In a small robot's gearbox, this is the middle step between two fixed neighbours. All teeth are module 0.5 at 20 degrees. Depths run along its own axis from the cover's boss face.

It is driven by a 12-tooth pinion (profile shift +0.35) whose axis is 12.5 mm away, at depth -0.4 to 2.5. It drives a 40-tooth wheel (shift -0.35) 13 mm away, at depth 2.8 to 6.0, which can float 0.2 mm toward the cover. It turns on a fixed 2 mm steel pin between boss faces at 0 and 5.7.

Two things are close. The motor shaft ends at depth -0.3, 7 mm from the axis. The 40-tooth wheel's shaft, 5.95 mm across, passes right through at 13 mm.

At stall the 40-tooth wheel needs 39 N at its pitch circle. Normal speed is about 570 rpm, greased for life. Two per robot make 40,000 a year, and cost matters.

The centre distances settle the teeth: 2 x 12.5 / 0.5 - 12 = 38 on the driven side and 2 x 13 / 0.5 - 40 = 12 on the driving side. Shifts of -0.35 and +0.35 match the neighbours. The large wheel's tip radius is then 9.83 mm, which clears the passing shaft by 0.2 mm.

Both gears are one zinc die casting. Two cut gears would need a joint that carries the torque, and at 40,000 a year the die costs less. The small teeth run the full length, so the large wheel is rooted on them. Only the bore is reamed, to 2.07 mm, to run on the pin.

The large wheel is 2.0 mm wide and the small gear extends 3.3 mm beyond it. The total of 5.3 mm leaves 0.4 mm of end play. This lets the large wheel reach depth 2.4, while the 40-tooth wheel can float to 2.6, which leaves 0.2 mm between the wheels at worst. A large wheel 2.4 mm wide would reach depth 2.8, and their faces could rub. The small teeth overlap the 40-tooth wheel by about 2.5 mm. With a form factor of 0.3, stall gives 39 / (2.5 x 0.5 x 0.3) = 104 MPa, which zinc carries. The large wheel's teeth take only 39 x 12 / 38 = 12.3 N, so 2.0 mm of width is enough for them: 12.3 / (2.0 x 0.5 x 0.3) = 41 MPa.

The part in CadQuery (millimetres):

```python
"""Second gear. z = 0 is the large wheel's end face toward the cover; it floats between depths 0 and 0.4."""

import math
import cadquery as cq

MODULE, SHIFT, BACKLASH = 0.5, 0.35, 0.06
SECOND_TEETH = 38
SMALL_TEETH = 12
SECOND_W = 2  # stays 0.2 clear of the 40-tooth wheel when both float together
SMALL_W = 3.3
GEAR_BORE = 2.07


def slope(degrees):
    return math.tan(math.radians(degrees))


def gear_profile(teeth, shift):
    """A 20 degree involute wheel with a tooth on +X."""
    pitch = MODULE * teeth / 2
    base, tip, root = pitch * math.cos(math.radians(20)), pitch + MODULE * (1 + shift), pitch - MODULE * (1.25 - shift)
    involute = lambda r: math.tan(math.acos(min(base / r, 1))) - math.acos(min(base / r, 1))
    half = lambda r: (math.pi / 2 + 2 * shift * slope(20) - BACKLASH / MODULE) / teeth + involute(pitch) - involute(r)
    at = lambda r, angle: (r * math.cos(angle), r * math.sin(angle))
    flank = base + 0.45 * (tip - base)

    profile = cq.Workplane("XY").moveTo(*at(root, -half(base)))
    for k in range(teeth):
        middle = 2 * math.pi * k / teeth
        if k > 0:
            profile = profile.lineTo(*at(root, middle - half(base)))
        profile = (
            profile.lineTo(*at(base, middle - half(base)))
            .threePointArc(at(flank, middle - half(flank)), at(tip, middle - half(tip)))
            .lineTo(*at(tip, middle + half(tip)))
            .threePointArc(at(flank, middle + half(flank)), at(base, middle + half(base)))
            .lineTo(*at(root, middle + half(base)))
        )
    return profile.close()


gear = (
    gear_profile(SECOND_TEETH, -SHIFT)
    .extrude(SECOND_W)
    .union(gear_profile(SMALL_TEETH, SHIFT).extrude(SECOND_W + SMALL_W))
    .cut(cq.Workplane("XY").circle(GEAR_BORE / 2).extrude(SECOND_W + SMALL_W))
)

result = gear
```
